Each corner of our press bases stands on a leg that slides up inside the corner post, so that fitters can level the machine by 10 mm up or down.

All heights are from the floor, at mid-setting. The post is a square tube, 42 mm inside, and starts at 110 mm. One of its walls has two upright slots, 9 mm wide and 20 mm between end centres, centred at 190 and 245 mm. M8 screws come through them from outside; nobody can reach inside the post. A 6 mm foot plate is welded under the leg.

On an uneven floor one leg may carry 1 kN. Floors are wet at times. We use 320 a year.

Square tube of 40 x 4 mm leaves 1 mm of play on each side in the 42 mm post: it slides freely even with a coat, and the screws then draw it flat against the slotted wall.

The length is 264 mm, from the foot plate's top at 6 mm to 270 mm. So 160 mm lies inside the post, and the top ends 25 mm above the upper screw.

Since nobody can hold a nut inside, the leg carries M8 blind rivet nuts at 190 and 245 mm. Their 11 mm holes are countersunk to 12 mm, so the nut heads sit flush and the two walls really touch. Friction does the holding: two screws at 8 kN and 0.15 give 2.4 kN against 1 kN.

S235 is cheap, saws cleanly and welds to the foot.

The part in build123d (millimetres):

```python
"""Leg."""

import math
from build123d import *

UP = (0, 0, 1)
DOWN = (0, 0, -1)
INWARD = (1, 0, 0)
OUTWARD = (-1, 0, 0)
CLEAR = {3: 3.4, 4: 4.5, 5: 5.5, 6: 6.6, 8: 9, 10: 11}
RIVET_NUT = {4: 6, 5: 7, 6: 9, 8: 11}
TUBE_WALL = 4
LEG = 40
LEG_TOP = 270
LEG_SCREW_Z = (190, 245)
FOOT_T = 6
LEG_SLIDE = 20


def slope(degrees):
    return math.tan(math.radians(degrees))


def hole(where, d, depth, along=DOWN, **more):
    return dict(at=tuple(where), along=tuple(along), d=d, depth=depth, **more)


def bored(where, d, wall, along=DOWN, **more):
    """A drilled hole through a wall."""
    return hole(where, d, wall + 1, along, **more)


def nut_seat(where, size, along):
    """The hole for a flush rivet nut in a frame tube."""
    return bored(where, RIVET_NUT[size], TUBE_WALL, along, countersink=RIVET_NUT[size] + 1)


def drill(holes):
    """Cuts drilled, tapped, reamed and countersunk holes into the part in hand."""
    cutters = []
    for h in holes:
        core, wide = h["d"] / 2, h.get("tap", h.get("ream", h["d"])) / 2
        sink, step = h.get("countersink", 2 * wide) / 2, h.get("tap_depth", h["depth"])
        outline = [(0, 0), (sink, 0), (wide, sink - wide), (wide, step), (core, step), (core, h["depth"]), (0, h["depth"] + core / slope(59))]
        face = Face(Wire.make_polygon([(r, 0, z) for r, z in dict.fromkeys(outline)]))
        cutters.append(Solid.revolve(face, 360, Axis.Z).moved(Location(Plane(h["at"], z_dir=h["along"]))))
    if cutters:
        add(cutters, mode=Mode.SUBTRACT)


def length_of(size, wall, start, end, mitres=(0, 0), holes=(), thick=None, slots=()):
    """A length of square tube along z, or of solid bar if it has no wall; a mitre tips its end toward x. Slots for a leg's screws lie in the wall toward x."""
    return dict(size=size, thick=thick or size, wall=wall, r=1.5 * wall, ends=(start, end), mitres=mitres, holes=list(holes), slots=slots)


LEG_TUBE = length_of(LEG, TUBE_WALL, FOOT_T, LEG_TOP, holes=[nut_seat((LEG / 2, 0, z), 8, OUTWARD) for z in LEG_SCREW_Z])
cut = LEG_TUBE

size, wall, (start, end) = cut["size"], cut["wall"], cut["ends"]
with BuildPart() as tube:
    with BuildSketch(Plane.XY.offset(start - size)):
        if wall:
            RectangleRounded(size, size, cut["r"])
            RectangleRounded(size - 2 * wall, size - 2 * wall, cut["r"] - wall, mode=Mode.SUBTRACT)
        else:
            Rectangle(cut["thick"], size)
    extrude(amount=end - start + 2 * size)
    for z, mitre, keep in zip(cut["ends"], cut["mitres"], (Keep.TOP, Keep.BOTTOM)):
        split(bisect_by=Plane((0, 0, z), z_dir=(-slope(mitre), 0, 1)), keep=keep)
    drill(cut["holes"])
    for z in cut["slots"]:
        with BuildSketch(Plane((size / 2, 0, z), UP, INWARD)):
            SlotCenterToCenter(LEG_SLIDE, CLEAR[8])
        extrude(amount=-wall, mode=Mode.SUBTRACT)

result = tube.part
```
